A drone's arm folds down about a hinge, and this catch keeps it up when the motors are off. All sizes are from the catch's 5 mm pivot pin, which sits in the arm. The pin crosses a slot 14.4 mm wide, whose floor lies 6.5 mm below it and which ends 21 mm outboard. The catch must grip behind a fixed wall that spans 11 to 19 mm inboard and rises 5 mm above the pin; behind the wall, a 17 mm wide notch is free to 34 mm inboard. A compression spring, 5.6 mm across and 20 mm long when free, stands 12 mm outboard on a floor 9 mm below the pin. In a 2 g landing the arm pulls outward with about 230 N. A gloved thumb opens the catch, and it must shut unaided. Rotor blades pass 70 mm above. The need is 400 a year, outdoors among crop chemicals.

Hook, lever and both stops fit in one flat outline, so the latch is profiled from 14 mm thick 7075 and its pivot is reamed. It runs in the slot with 0.4 mm of play.

The hook reaches 4.5 mm down behind the wall, with 0.2 mm of room there and 0.3 mm over the wall's top. Contact is near the wall's top edge, above the pin, so the arm's pull turns the hook further shut. A sloped nose lets it ride over the wall as the arm comes home.

Shut, a toe stands on the slot's floor; at 17° a heel does. At that angle the hook's tip is 6.3 mm above the pin and clears the wall by 1.3 mm. The lever rises about 32 mm for the thumb, which pushes it outward. A 6.5 mm pocket, 4 mm deep, locates the spring, and a round relief clears the corner of the throat.

The model, in FreeCAD:

```python
"""Arm latch. The origin is its pin. The hook rides over the fixed wall and drops behind it; the thumb pushes the lever outward.
Shut, its toe stands on the floor of the arm's slot, and open, its heel does."""

import math
import FreeCAD as App
import Part
from FreeCAD import Vector

PLATE_GAP = 50
STOP_R = 335  # the fixed wall's outboard face, from the drone's centre
SOCKET_HEAD = 8
LATCH_R = 346
LATCH_Z = 20
LATCH_T = 14
LATCH_PIN = 5
LATCH_BOSS = 6
LATCH_RANGE = 17
LATCH_PLAY = 0.2
LATCH_SLOT_Z = 13.5
CATCH_X, CATCH_Z = STOP_R - SOCKET_HEAD - LATCH_R - LATCH_PLAY, PLATE_GAP / 2 + 0.3 - LATCH_Z  # the hook's throat, from the latch pin
HOOK_DEEP, HOOK_TOP, HOOK_NOSE, LATCH_RELIEF = 4.8, 15, 11, 3.5
TOE_X, TOE_Z, TAIL_Z, TAIL_L, LEVER_H = -9, LATCH_SLOT_Z - LATCH_Z, 3, 16.5, 31
SPRING_X = 12
SPRING_SEAT = 4
SPRING_POCKET = 6.5


def outline(corners, y=0):
    """A flat face through corners (x, z), or (x, z, radius) where one is rounded."""
    points, edges, ends = [Vector(c[0], y, c[1]) for c in corners], [], []
    for k, corner in enumerate(corners):
        here = points[k]
        back, on = (points[k - 1] - here).normalize(), (points[(k + 1) % len(points)] - here).normalize()
        half = back.getAngle(on) / 2
        radius = corner[2] if len(corner) > 2 else 0
        reach = radius / math.tan(half)
        ends.append((here + back * reach, here + (back + on).normalize() * (radius / math.sin(half) - radius) if radius else None, here + on * reach))
    for (start, middle, end), following in zip(ends, ends[1:] + ends[:1]):
        if middle is not None:
            edges.append(Part.Arc(start, middle, end).toShape())
        if (following[0] - end).Length > 1e-6:
            edges.append(Part.LineSegment(end, following[0]).toShape())
    return Part.Face(Part.Wire(edges))


def rod(at, way, d, length):
    return Part.makeCylinder(d / 2, length, Vector(*at), Vector(*way))


boss, low, lean = LATCH_BOSS, CATCH_Z - HOOK_DEEP, math.radians(LATCH_RANGE)
heel, tip, tail = (TOE_Z + boss * math.sin(lean)) / math.cos(lean), -math.hypot(CATCH_X, CATCH_Z), TAIL_Z + SPRING_SEAT + 2.5
foot = [(TOE_X, CATCH_Z, 2), (TOE_X, TOE_Z), (-boss, TOE_Z), (0, -boss, boss), (boss, heel), (boss, TAIL_Z, 2)]
lever = [(TAIL_L, TAIL_Z), (TAIL_L, tail, 1.5), (8, tail + 2, 3), (15.5, LEVER_H, 2), (10.5, LEVER_H + 1.5, 2), (2, HOOK_TOP - 3, 4)]
hook = [(CATCH_X + 4, HOOK_TOP, 10), (CATCH_X - HOOK_NOSE + 4, HOOK_TOP, 3), (CATCH_X - HOOK_NOSE, CATCH_Z - 1, 1.5), (tip - 3, low, 1), (tip, low), (CATCH_X, CATCH_Z)]
latch = outline(foot + lever + hook, -LATCH_T / 2).extrude(Vector(0, LATCH_T, 0))
latch = latch.cut(rod((CATCH_X + LATCH_RELIEF / 2, -LATCH_T, CATCH_Z), (0, 1, 0), LATCH_RELIEF, 2 * LATCH_T))  # relief in the hook's throat
latch = latch.cut(rod((0, -LATCH_T, 0), (0, 1, 0), LATCH_PIN + 0.05, 2 * LATCH_T))
latch = latch.cut(rod((SPRING_X, 0, TAIL_Z), (0, 0, 1), SPRING_POCKET, SPRING_SEAT))

result = latch
Part.show(result)
```
